In an air control box, a 5 mm steel plate full of valves stands off the thin back wall. Four of these parts keep the distance, one at each fixing screw.

- Each M8 × 30 screw passes through the valve plate, this part and the 1.5 mm back wall into a tapped steel bar 30 mm high behind it. At least 12 mm of the screw must reach into the bar.
- Between plate and wall, one rubber grommet stands 2 mm off the wall and another sticks 3 mm out of the plate's back. They face each other and must not touch.
- The screw is tightened fully, to about 15 kN, and the plate must not rock.
- The box is damp inside at times.
- 320 a year.

The length has a lower and an upper limit. The grommets need more than 5 mm between plate and wall. The screw has 30 - 5 - 1.5 - 12 = 11.5 mm to spare. At 10 mm, the grommets stay 5 mm apart and 13.5 mm of screw hold in the bar.

The bore is 9 mm, the normal clearance for M8. With an outside of 18 mm the ring has 191 mm² of end face, so 15 kN presses on it with 79 MPa. It is wider than the screw's 13 mm head, which steadies the plate, and it still lies fully over the 30 mm bar, so the thin wall is backed up.

It is turned, drilled and parted from free-cutting bar, with both ends square. Tumbling takes off the burrs, and zinc plating protects it from the damp.

The part in CadQuery (millimetres):

```python
"""Plate spacer."""

import cadquery as cq

CLEAR_M8 = 9  # ISO metric coarse
PANEL_GAP = 10
PANEL_SPACER_D = 18

result = (
    cq.Workplane("XY")
    .circle(PANEL_SPACER_D / 2)
    .circle(CLEAR_M8 / 2)
    .extrude(PANEL_GAP)
)
```
